Job: pull a steel track chain, one wheel per side, 120 a year.

The chain has 130 mm pitch. Its 32 mm bushes lie between link rails that stand 38 mm apart. The idler at the far end wraps the chain's pins on a 400 mm circle, and the sprocket should match it so that the runs stay parallel.

The wheel bolts to the flange of a bought travel drive, with a 220 mm spigot and nine M14 threads on a 256 mm circle. Peak torque is 7,100 N m, in both directions. Mud and stones get between teeth and bushes, so wear decides how long the part lasts.

On a 400 mm circle the chain has room for about nine and a half links. I use that: 19 teeth at half the chain's pitch, so a bush drops into every second gap. As 19 is odd, the other gaps work on the next turn, and wear is shared by all of them. The pitch radius comes to 200.2 mm.

The blank is laser-cut from 25 mm C45 plate, which leaves 6.5 mm to the rails on each side. Chain pull is 7,100 / 0.2 = 35.5 kN. On one bush that is 35,500 / (32 × 25) = 44 MPa. The teeth are induction hardened to 50 HRC.

Each gap has a 16.1 mm seat radius and flanks that open outward to tips at 208 mm radius, so bushes leave freely and dirt is pushed out. The bore is milled to 220.25 mm to centre on the spigot. Nine 15.5 mm holes take the screws.

CAD program (build123d, mm):

```python
"""Sprocket."""

import math
from build123d import *

CLEAR = {3: 3.4, 4: 4.5, 6: 6.6, 8: 9, 10: 11, 12: 13.5, 14: 15.5, 16: 17.5}  # clearance holes, ISO 273 medium
PITCH = 130
TEETH = 19
PITCH_R = PITCH / 2 / math.sin(2 * math.pi / TEETH)
BUSH_D = 32
SPROCKET_T, SPROCKET_TIP_R = 25, 208
HUB_SPIGOT = 220
HUB_CIRCLE = 256
DRIVE_SCREWS = 9


def holes(diameter, points):
    """Round holes in the open sketch."""
    with Locations(*points):
        Circle(diameter / 2, mode=Mode.SUBTRACT)


def ring(count, radius, start=0):
    return [(radius * math.cos(a), radius * math.sin(a)) for a in (math.radians(start + 360 * k / count) for k in range(count))]


def sprocket_gap():
    """One gap of the sprocket on +X, from tip to tip: a seat for the bush, and flanks that open outward."""
    seat, opening = BUSH_D / 2 + 0.1, math.radians(66)
    x, y = PITCH_R - seat * math.cos(opening), seat * math.sin(opening)
    along = x * math.sin(opening) + y * math.cos(opening)
    flank = math.sqrt(along**2 + SPROCKET_TIP_R**2 - x * x - y * y) - along
    tip = (x + flank * math.sin(opening), y + flank * math.cos(opening))
    return [(tip[0], -tip[1]), (x, -y), (PITCH_R - seat, 0), (x, y), tip]


a, b, root, c, d = sprocket_gap()
beyond = [(SPROCKET_TIP_R + 10, d[1]), (SPROCKET_TIP_R + 10, a[1])]
with BuildPart() as part:
    with BuildSketch():
        Circle(SPROCKET_TIP_R)
        with PolarLocations(0, TEETH):
            add(Face(Wire([Edge.make_three_point_arc(b, root, c), *Wire.make_polygon([c, d, *beyond, a, b], close=False).edges()])), mode=Mode.SUBTRACT)
        holes(HUB_SPIGOT + 0.25, [(0, 0)])
        holes(CLEAR[14], ring(DRIVE_SCREWS, HUB_CIRCLE / 2))
    extrude(amount=SPROCKET_T / 2, both=True)

result = part.part
```
